- Carries a chain idler inside a robot's wall; 50 a year.
- An M8 bolt comes through a vertical wall slot, 9 mm wide, and slides 23 mm in it to tension the chain. It then clamps everything to the wall.
- The idler's bearing ring: bore 16, outside 23, width 18.3 mm. Its middle runs 15.15 mm from the wall. A washer and nut clamp it from the far side.
- The chain presses on the idler with up to 950 N.
- A plate outside covers the slot, but its holes can pass over it; rain must not get in there.
- With the bolt at the top of the slot, a nut of ø8 on the wall lies 7.7 mm to one side and 29.5 mm above it.

The sleeve spaces the bearing, takes its load to the wall and shuts the slot from inside. One turned piece does all three, in 303 stainless because rain can reach its foot.

The foot is 52 mm across. At the top of the slot it clears the nut by √(7.7² + 29.5²) - 4 - 26 = 0.5 mm, so it can't grow. At either end of travel the last 1.5 mm of slot stays uncovered, and the plate outside has to close that. At the top of travel it does. At the bottom, a ø16 hole in the plate 27.5 mm from the bolt would open onto the uncovered end over most of the last 1.5 mm of travel, and let rain in. So the plate's designer is asked to leave that hole out. The plate's other holes stay clear of that end, and the plate then closes it too.

The ring's middle at 15.15 less half its width puts the shoulder 6 mm from the wall. The foot is 4 mm thick at its rim and slopes up to a 22 mm shoulder.

The journal is 15.97 mm, a sliding fit. It ends 0.5 mm short of the ring, so the nut clamps the ring and not the sleeve. At its root 950 x 9.15 / 368 gives 24 MPa. Journal and shoulder are turned in one holding. The foot's face is then turned with the journal in a collet, parallel to the shoulder, to keep the idler square to the wall.

The model, in CadQuery:

```python
"""Idler sleeve."""

import cadquery as cq

WALL = 3
HALF = 190
INNER = HALF - WALL
COLLAR_L = 14.5
COLLAR_Y = HALF - 1
LEAD = 0.5  # lead-in chamfer of the journal's end
TOOTH_W = 5.3
CHAIN_Y = COLLAR_Y - COLLAR_L - TOOTH_W / 2
IDLER_W, IDLER_BORE, IDLER_FOOT_D = 18.3, 16, 52  # the foot shuts the wall's slot from inside, but for 1.5 mm at either end of travel
IDLER_FOOT = INNER - CHAIN_Y - IDLER_W / 2
IDLER_JOURNAL, IDLER_END, IDLER_HOLE = IDLER_BORE - 0.03, IDLER_FOOT + IDLER_W - 0.5, 8.5
IDLER_PROFILE = [(IDLER_HOLE, 0), (IDLER_FOOT_D, 0), (IDLER_FOOT_D, IDLER_FOOT - 2), (IDLER_BORE + 6, IDLER_FOOT), (IDLER_JOURNAL, IDLER_FOOT),
                 (IDLER_JOURNAL, IDLER_END - LEAD), (IDLER_JOURNAL - 2 * LEAD, IDLER_END), (IDLER_HOLE, IDLER_END)]
profile = IDLER_PROFILE

result = (
    cq.Workplane("XZ")
    .polyline([(d / 2, z) for d, z in profile])
    .close()
    .revolve(360, (0, 0), (0, 1))
)
```
